- Houses a belt retractor's rewind spring, and covers the ratchet between spring and frame.
- Datum: the frame wall's outer face and the spool's axis (x, y).
- Wall: 3.5 mm thick, with M3 threads at (22, 19.5) and (-10, -27.5). The 12 mm screws must not come through it.
- Ratchet: 44 mm across. With its staked key it reaches 4.9 mm from the wall.
- Pawl: its end stands 5.1 mm from the wall and needs 0.9 mm of float, no more. It rocks about (21.1, -19.8) and swings out to 33 mm from the axis.
- Spool tang: 7.5 x 3.5 mm, passing into the spring's arbor, which is 12 mm across and 10.2 mm long.
- Spring: a 10 mm wide band, 46.5 mm across when stowed. Its outer end folds back on a 1.2 mm radius into a 4 mm tail. Torque 137 N mm.
- A 0.25 mm film and a lid with a 47 mm step, 0.5 mm high, close the outer side.
- The housing's wall is 22 mm out. 50,000 a year.

Two rooms lie back to back with one floor between them, so a single ABS moulding with a straight pull does both jobs.

Toward the frame is a cup 6 mm deep. That clears the staked ratchet by 1.1 mm, and its floor stops the pawl after exactly 0.9 mm of float. The cup is round, with a lobe where the pawl swings out.

Away from the frame is the spring's chamber, with a 47 mm bore. It is 11.1 mm deep; the lid's step takes 0.5 mm and leaves 10.6 mm for arbor, band and film. A 2.5 mm gap in its wall lets the band's end fold round the edge and lie outside, which anchors it without another piece. The floor's 9.2 mm hole passes the tang, 8.3 mm over its corners, but not the arbor.

Two bosses, 9 mm high, leave 3 mm of each screw in the 3.5 mm wall. Walls are about 1.5 mm, with 0.6 degrees of draft in the chamber.

The part in OpenSCAD (millimetres):

```openscad
// Spring case. z = 0 is the frame wall's outer face, and the case stands out from it toward -z.

$fn = 96;

DRAFT = 1;
SCREWS = [[22, 19.5], [-10, -27.5]];
SCREW_HOLE = 3.4;
BOSS_D = 7;
BOSS_H = 9;
LOCK_TURN = 15;
PAWL_PIVOT = [15.25, -24.6];
PAWL_UP = 14;
SEAT_V = -8;
SIDE_WALL = 1.5;
SIDE_R = 26;
CASE_DEPTH = 6;
SIDE_LOBE = [[-25, 14], [-17, SEAT_V - SIDE_WALL], [-2.5, SEAT_V - SIDE_WALL], [3.5, -3], [3.5, 10]];
LOBE_FILLET = 3;  // on the lobe's outer corners, those below the pivot
CASE_BORE = 47;
CHAMBER = 10.6;
CASE_GAP = [-3, -0.5];
CASE_HOLE = 9.2;
LID_STEP = 0.5;
EPS = 0.01;

floor_z = -CASE_DEPTH - SIDE_WALL;
height = CHAMBER + LID_STEP;

// A convex profile drawn down from z = 0, narrowing by the taper; over raises its top.
module drafted(depth, taper, over = 0) {
    hull() {
        translate([0, 0, -EPS])
            linear_extrude(EPS + over)
                children();
        translate([0, 0, -depth])
            linear_extrude(EPS)
                offset(delta = -depth * tan(taper))
                    children();
    }
}

// Where the pawl lies in the plane of a wall.
module pawl_place() {
    rotate(LOCK_TURN)
        translate(PAWL_PIVOT)
            rotate(PAWL_UP)
                children();
}

module lobe_outline() {
    offset(r = LOBE_FILLET)
        offset(delta = -LOBE_FILLET)
            polygon(SIDE_LOBE);
    // the corners above the pivot stay sharp
    intersection() {
        polygon(SIDE_LOBE);
        translate([-SIDE_R, 0])
            square(2 * SIDE_R);
    }
}

// The cup's outside, or the room that lies inset within it: round the ratchet, with a lobe over the pawl.
module side_body(depth, inset = 0, over = 0) {
    drafted(depth, DRAFT, over)
        circle(SIDE_R - inset, $fn = 192);
    pawl_place()
        drafted(depth, DRAFT, over)
            offset(delta = -inset)
                lobe_outline();
}

// A shallow cup with two screw bosses, open toward the frame's wall.
module side_cover(depth) {
    difference() {
        union() {
            side_body(depth + SIDE_WALL);
            for (screw = SCREWS)
                drafted(BOSS_H, 0.6)
                    hull()
                        for (k = [0.8, 1])
                            translate(k * screw)
                                circle(d = BOSS_D);
        }
        side_body(depth, SIDE_WALL, EPS);
        for (screw = SCREWS)
            translate(screw)
                drafted(BOSS_H + EPS, -0.6, EPS)
                    circle(d = SCREW_HOLE);
    }
}

module drum() {
    translate([0, 0, floor_z])
        drafted(height, 0.6, EPS)
            circle(CASE_BORE / 2 + SIDE_WALL + 0.1, $fn = 192);
}

module chamber() {
    translate([0, 0, floor_z])
        drafted(height + EPS, -0.6)
            circle(d = CASE_BORE, $fn = 192);
}

// the band's outer end hooks round this gap
module gap() {
    spread = height * tan(0.6);
    translate([0, -(CASE_BORE / 2 - 1), 0])
        rotate([90, 0, 0])
            linear_extrude(SIDE_R - CASE_BORE / 2 + 1)
                polygon([
                    [CASE_GAP[0], floor_z],
                    [CASE_GAP[0] - spread, floor_z - height - EPS],
                    [CASE_GAP[1] + spread, floor_z - height - EPS],
                    [CASE_GAP[1], floor_z],
                ]);
}

module hole() {
    translate([0, 0, floor_z - height])
        cylinder(h = height - floor_z, d = CASE_HOLE);
}

difference() {
    union() {
        side_cover(CASE_DEPTH);
        drum();
    }
    chamber();
    gap();
    hole();
}
```
